A machine tool's control desk needs its top: a work surface about 770 mm above the floor, which is also the only roof over a cabinet of mains electrics. Emulsion gets splashed about nearby.

Datum is the cabinet's front corner at floor level, with x to the rear and y toward the leg. The cabinet covers x 0 to 510 and y 0 to 550 mm. A sheet-metal leg of the same depth stands at y 855 to 880. The upper edges of the cabinet's walls and of the leg are all at 768.5 mm, and the top is fixed to the leg and to the cabinet's walls at y 0 and 550.

The cabinet's door panel stands 15 mm proud of the front, reaches up to 730 mm and swings outward. Vent slots in the rear wall end at 734.5 mm.

On the top stand a monitor (3.2 kg, 190 mm base), a keyboard (0.5 kg, 140 x 440 mm) and a mouse (0.1 kg). Their leads go over the rear edge. Operators handle the edges daily. We build 200 desks a year.

Because this top is the cabinet's roof, it has no holes at all. It is a shallow tray turned upside down, 560 x 945 x 25 mm, laser cut and bent from 1.5 mm DC01.

It overhangs the cabinet by 25 mm at front and rear and by 45 mm at the end, and the leg by 20 mm. Fluid running off the edge drips clear of the walls and of the shut door's panel.

The equipment weighs only 3.8 kg, but the sheet has to bridge 305 mm between cabinet and leg. The turned-down edges carry that span: one has a second moment of 1.5 x 25³ / 12 = 1950 mm⁴, against 560 x 1.5³ / 12 = 158 mm⁴ for the whole flat width. At 25 mm deep they end at 745 mm, 15 mm above the swinging door and 10.5 mm above the vents.

Each edge stops 1.7 mm short of the corners, so that neighbours don't collide when bent. The bends stop 4 mm short of them, and an open notch there has sharp points that can cut a hand. So all four corners are welded shut and ground to a 3 mm radius, which is also the bends' outside radius. The weld fills each corner inside to a 1.5 mm radius, because grinding would leave only 0.9 mm of metal outside a square one. Then the cut edge is broken by 0.2 mm all round for the operator's hands. Powder coating follows welding.

The part in build123d (millimetres):

```python
"""Desk top.

Its origin lies in the middle of the upper face, at x 255, y 427.5, z 770 from the brief's datum, with the same axes.
DESK_X and DESK_Y are in the machine's frame, where the cabinet's front corner lies at x 925, y 945.
"""

import math
from functools import cache, wraps
from build123d import *

DOWN = (0, 0, -1)
SHEET = 1.5
SHEET_BREAK = 0.2
DESK_X, DESK_Y, DESK_Z, DESK_T = (900, 1460), (900, 1845), 770, 25
CORNER_R, WELD = 3, 4  # the ground corners have the bends' outside radius; the weld reaches past the bends' open ends


def mid(reach):
    return sum(reach) / 2


def about(datum):
    return Locations(datum.inverse())


def faces_beside(part):
    """The faces that meet at each edge."""
    beside = {}
    for face in part.faces():
        for edge in face.edges():
            beside.setdefault(edge, []).append(face)
    return beside


def sheet(t, side, *faces, r=None):
    """Bent sheet from the sharp-cornered outlines of its faces on one skin. The metal lies toward side from the first face;
    each further face begins with the two ends of its bend line. Bends get their radius and their reliefs."""
    r, relief = r or t, 1.5 * t
    faces = [[Vector(p) for p in points] for points in faces]
    whole = [Face(Wire.make_polygon(points)) for points in faces]
    flats, normals, bends = list(whole), [Vector(side).normalized()], []
    for k, (a, b, *_) in enumerate(faces[1:], 1):
        along, middle = (b - a).normalized(), (a + b) / 2
        into = lambda j: [d for d in (whole[j].normal_at().cross(along) * s for s in (1, -1)) if whole[j].is_inside(middle + d * 0.2)]
        parent = next(j for j in range(k) if into(j))
        back, on, normal = into(parent)[0], into(k)[0], normals[parent]
        angle, sign = math.acos(-back.dot(on)), math.copysign(1, on.dot(normal))
        radius = r + t if sign > 0 else r
        setback = radius * math.tan(angle / 2)
        normals.append(normal * math.cos(angle) + back * sign * math.sin(angle))
        for j, way in ((parent, back), (k, on)):
            p, q = a - along * relief, b + along * relief
            flats[j] = (flats[j] - Face(Wire.make_polygon([p - way, q - way, q + way * setback, p + way * setback]))).faces()[0]
        others = [p for j, points in enumerate(faces) if j not in (0, k) for p in points[:2]]
        p, q = (end + back * setback + along * s * relief * any((end - o).length < 3 * t for o in others) for end, s in ((a, 1), (b, -1)))
        strip = Face(Wire.make_polygon([p, q, q + normal * t, p + normal * t]))
        bends.append(Solid.revolve(strip, math.degrees(angle), Axis(p + normal * sign * radius, on.cross(back))))
    add([*(Solid.extrude(flat, normal * t) for flat, normal in zip(flats, normals)), *bends])


def cut_edges(part):
    """The edges round both skins of a sheet piece, without those of small holes, bend reliefs and closed corners."""
    beside, skins, rims = faces_beside(part), list(part.faces().sort_by(SortBy.AREA)[-2:]), {}
    for face in skins:
        for edge in face.edges().filter_by(lambda e: e.length >= (80 if e.is_closed else 5)):
            for other in (f for f in beside[edge] if f not in skins):
                out, across = face.normal_at(edge @ 0.5), other.normal_at(edge @ 0.5)
                if out.dot(across) > 0.99:
                    skins.append(other)
                else:
                    rims[edge] = edge @ 0.5 + (out + across) / 2
    flat = len(skins) == 2
    return [edge for edge, before in rims.items() if flat or not part.is_inside(before)]


def brushed(make):
    """A sheet piece too large to tumble has its cut edges broken by the brush; as_cut gives it as it leaves the laser and the brake."""
    @cache
    @wraps(make)
    def finished():
        with BuildPart() as piece:
            add(make())
            chamfer(cut_edges(piece.part), SHEET_BREAK)
        return piece.part
    finished.as_cut = make
    return finished


def pan_faces(axis, us, vs, floor, rim, t):
    """The faces of a pan with four walls."""
    point = lambda uv, s: {"X": (s, uv.X, uv.Y), "Y": (uv.X, s, uv.Y), "Z": (uv.X, uv.Y, s)}[axis]
    corners = [Vector(us[i], vs[j]) for i, j in ((0, 0), (1, 0), (1, 1), (0, 1))]
    faces = [[point(c, floor) for c in corners]]
    for p, q in zip(corners, corners[1:] + corners[:1]):
        along = (q - p).normalized()
        a, b = p + along * (t + 0.2), q - along * (t + 0.2)
        faces.append([point(a, floor), point(b, floor), point(b, rim), point(a, rim)])
    return faces


def weld_corners(us, vs, floor, rim, t):
    """Closes the corners of a pan that is open below, and grinds them round."""
    (left, right), (near, far), height = (us[0] + WELD, us[1] - WELD), (vs[0] + WELD, vs[1] - WELD), floor - rim
    corners = [Pos(x, y, rim) * Rot(0, 0, turn) for x, y, turn in ((right, far, 0), (left, far, 90), (left, near, 180), (right, near, 270))]

    def rounded(by):
        size = (WELD - by, WELD - by, height - by)
        solid = Solid.make_box(*size)
        return solid.fillet(CORNER_R - by, solid.edges().sort_by_distance(size)[:3])
    # The open corner makes way for a solid one, which is then hollowed to the sheet's thickness
    for solid, mode in ((Solid.make_box(2 * WELD, 2 * WELD, 2 * height), Mode.SUBTRACT), (rounded(0), Mode.ADD), (rounded(t), Mode.SUBTRACT)):
        add([corner * solid for corner in corners], mode=mode)


DESK_AT = Pos(mid(DESK_X), mid(DESK_Y), DESK_Z)


@brushed
def make_desk_top():
    with BuildPart() as top, about(DESK_AT):
        sheet(SHEET, DOWN, *pan_faces("Z", DESK_X, DESK_Y, DESK_Z, DESK_Z - DESK_T, SHEET))
        weld_corners(DESK_X, DESK_Y, DESK_Z, DESK_Z - DESK_T, SHEET)
    return top.part


result = make_desk_top()
```
